Wire looms run along one wall, the roof and the door of a switch cabinet, where no screw may come through the painted outside. This strip gives them something to be tied to.

- Base: flat steel panel, 1.2 mm thick.
- Looms are 9 to 11.5 mm across and need ties at three places, 85 mm apart. The ties are threaded with the panel already in place.
- Some strips also carry an M6 earth stud for a ring lug, which needs bare metal, and one a cable clip with an M5 screw. One design must serve all places.
- Room: 40 mm from the panel, loom included.
- Load: a 50 N tug on a tie.
- Indoor air, -20 to +50 °C.
- Five per cabinet: 2,500 a year.

With no holes allowed in the panel, the strip is an angle whose 12 mm foot is spot welded down. Its 30 mm upright carries the loom. It is 220 mm long, in 1.2 mm DC01, laser cut and folded once.

Three 8 × 3 mm slots at 85 mm pitch lie 6 mm below the free edge. A tie goes through a slot and back over the edge, clear of the panel. The top corners are rounded to 6 mm, as wires lie against them. The largest loom, centred on that 6 mm bar, reaches about 33 mm from the panel, within the 40 mm.

A 6.2 mm hole takes a welded M6 stud and a 6.4 mm hole a pressed-in M5 nut. Every strip has both, so one version serves.

The earth stud sets the upright's height, as it stands on the same face as the loom: its 14 mm washer reaches 13 + 7 = 20 mm from the panel. On a 24 mm upright a 9 mm loom would start at 21 - 4.5 = 16.5 mm, and its wires would rub on the washer. At 30 mm even the largest loom starts at 27 - 5.75 = 21.25 mm, clear of it.

Shared by only 50 mm of length, a 50 N tug 27 mm up gives 50 × 27 / (50 × 1.2² / 6) = 113 MPa at the fold, under the 140 MPa at which the softest DC01 yields. Powder coating covers the cut edges; the earth point is masked.

CAD program (FreeCAD, mm):

```python
"""Lacing strip. Along y, spot welded by its foot; looms are tied to its face x = 0, which also takes an earth stud and a clip"""

import math
import FreeCAD as App
import Part
from FreeCAD import Vector

SHELL = 1.2
STRIP_L, STRIP_H, STRIP_FOOT, STRIP_BAR, STRIP_SLOT = 220, 30, 12, 6, (8, 3)  # lacing strip, so high that looms clear the earth stud's washer
STRIP_TIES, STRIP_STUD, STRIP_CLIP = (85, 0, -85), (45, 13), (-100, 11)
WELD_HOLE = {6: 6.2, 8: 8.2}
CLINCH = {4: (5.4, 7.9, 2), 5: (6.4, 8.7, 2), 6: (8.7, 11, 4)}  # pressed-in nuts by thread: hole, body, height


def angle(toe, height, t):
    """L section: the upright's inner face is x = 0, the foot lies on z = 0."""
    centre = Vector(t, 0, 2 * t)  # of the bend, with an inside radius of t
    middle = Vector(-math.sqrt(0.5), 0, -math.sqrt(0.5))
    edges = [
        Part.LineSegment(Vector(0, 0, height), Vector(0, 0, 2 * t)),
        Part.Arc(Vector(0, 0, 2 * t), centre + middle * t, Vector(t, 0, t)),
        Part.LineSegment(Vector(t, 0, t), Vector(toe, 0, t)),
        Part.LineSegment(Vector(toe, 0, t), Vector(toe, 0, 0)),
        Part.LineSegment(Vector(toe, 0, 0), Vector(t, 0, 0)),
        Part.Arc(Vector(t, 0, 0), centre + middle * (2 * t), Vector(-t, 0, 2 * t)),
        Part.LineSegment(Vector(-t, 0, 2 * t), Vector(-t, 0, height)),
        Part.LineSegment(Vector(-t, 0, height), Vector(0, 0, height)),
    ]
    return Part.Face(Part.Wire([e.toShape() for e in edges]))


def slot(y, z, length, width):
    """Slot along y through the upright."""
    r = width / 2
    a = length / 2 - r
    x = -SHELL
    edges = [
        Part.LineSegment(Vector(x, y - a, z - r), Vector(x, y + a, z - r)),
        Part.Arc(Vector(x, y + a, z - r), Vector(x, y + a + r, z), Vector(x, y + a, z + r)),
        Part.LineSegment(Vector(x, y + a, z + r), Vector(x, y - a, z + r)),
        Part.Arc(Vector(x, y - a, z + r), Vector(x, y - a - r, z), Vector(x, y - a, z - r)),
    ]
    return Part.Face(Part.Wire([e.toShape() for e in edges])).extrude(Vector(SHELL, 0, 0))


def hole(y, z, diameter):
    """Round hole through the upright."""
    return Part.makeCylinder(diameter / 2, SHELL, Vector(-SHELL, y, z), Vector(1, 0, 0))


section = angle(STRIP_FOOT, STRIP_H, SHELL)
section.translate(Vector(0, -STRIP_L / 2, 0))
strip = section.extrude(Vector(0, STRIP_L, 0))

cuts = [slot(y, STRIP_H - STRIP_BAR - STRIP_SLOT[1] / 2, *STRIP_SLOT) for y in STRIP_TIES]
cuts.append(hole(*STRIP_STUD, WELD_HOLE[6]))
cuts.append(hole(*STRIP_CLIP, CLINCH[5][0]))
strip = strip.cut(cuts)

corners = [
    e for e in strip.Edges
    if e.CenterOfMass.z > STRIP_H - 0.01 and abs(e.CenterOfMass.y) > STRIP_L / 2 - 0.01
]
strip = strip.makeFillet(STRIP_BAR, corners)

result = strip
Part.show(result)
```
